A servo motor with a 1 mm shaft, knurled up to 1.08 mm, has to drive the first wheel of a gear train at a reduction of 34:7. The wheel has 34 teeth of module 0.3 with −0.6 profile shift and a 1 mm face, and its axis is 6.15 mm from the shaft. Taking the wheel's underside as datum, the knurl runs from 0.25 mm below to 1.25 mm above. The pinion turns in a plastic pocket 3.2 mm across at its narrowest. It transmits 6.6 mN m at stall and spins at up to about 34,000 rpm in grease on the highest supply; 50,000 pinions are needed a year.

The ratio sets seven teeth. So few would be undercut without a profile shift of about (17 − 7) / 17 = 0.59; the +0.6 used here clears that and balances the wheel's −0.6, so the 6.15 mm centres stay standard.

The tooth force is small: 6.6 mN m / 1.05 mm = 6.3 N. Free-cutting brass C360 is enough, turns quickly from bar and needs no hardening.

The bore is a plain 1 mm, and the harder knurl bites into it. The root circle is 1.71 mm, which leaves a 0.355 mm wall round the bore. The tip circle of 2.95 mm clears the pocket by 0.125 mm a side.

At 1.5 mm long, the pinion overlaps the 1 mm wheel by 0.25 mm at each end, so small errors in height cost no tooth contact. The upper edge is chamfered 0.1 mm.

The model, in CadQuery:

```python
"""Motor pinion. Its lower end is z = 0, which is 0.25 mm below the wheel's underside."""

from math import acos, cos, pi, radians, sin, tan
import cadquery as cq


class Teeth:
    """Involute spur teeth. tip_d is the turned blank; thinning comes off each tooth, for backlash."""

    def __init__(self, module, count, shift, tip_d, thinning, pressure_angle=20):
        self.module = module
        self.count = count
        self.shift = shift
        self.tip_d = tip_d
        self.thinning = thinning
        self.pressure_angle = pressure_angle

    @property
    def pitch_d(self):
        return self.module * self.count

    @property
    def root_d(self):
        return self.module * (self.count - 2.5 + 2 * self.shift)


MOTOR_PINION = Teeth(0.3, 7, 0.6, 2.95, 0.015)
BREAK = 0.1
MOTOR_PINION_L = 1.5
MOTOR_SHAFT_D = 1.0


def tooth_gap(teeth, length):
    """The involute gap that the hob takes from a blank, with a round root; it is centred on +X."""
    angle = radians(teeth.pressure_angle)
    base_r, root_r, outer_r = teeth.pitch_d / 2 * cos(angle), teeth.root_d / 2, teeth.tip_d / 2 + 0.02
    thickness = teeth.module * (pi / 2 + 2 * teeth.shift * tan(angle)) - teeth.thinning
    foot_r = root_r + 0.2 * teeth.module

    def on_flank(r):
        roll = acos(min(base_r / r, 1))
        half_gap = pi / teeth.count - thickness / teeth.pitch_d - tan(angle) + angle + tan(roll) - roll
        return (r * cos(half_gap), r * sin(half_gap))

    foot, flank = on_flank(foot_r), [on_flank(base_r + (outer_r - base_r) * k / 4) for k in range(5)]
    other_flank = [(x, -y) for x, y in reversed(flank)]
    return (
        cq.Workplane("XY")
        .moveTo(foot[0], -foot[1])
        .threePointArc((root_r, 0), foot)
        .lineTo(*flank[0])
        .spline(flank[1:], includeCurrent=True)
        .lineTo(outer_r + 0.1, 0)
        .lineTo(*other_flank[0])
        .spline(other_flank[1:], includeCurrent=True)
        .close()
        .extrude(length)
    )


gear = (
    cq.Workplane("XY")
    .circle(MOTOR_PINION.tip_d / 2)
    .extrude(MOTOR_PINION_L)
    .faces(">Z")
    .edges()
    .chamfer(BREAK)
)

# a tooth is left on +X
gap = tooth_gap(MOTOR_PINION, MOTOR_PINION_L)
for k in range(MOTOR_PINION.count):
    gear = gear.cut(gap.rotate((0, 0, 0), (0, 0, 1), (k + 0.5) * 360 / MOTOR_PINION.count))

result = gear.cut(cq.Workplane("XY").circle(MOTOR_SHAFT_D / 2).extrude(MOTOR_PINION_L))
```
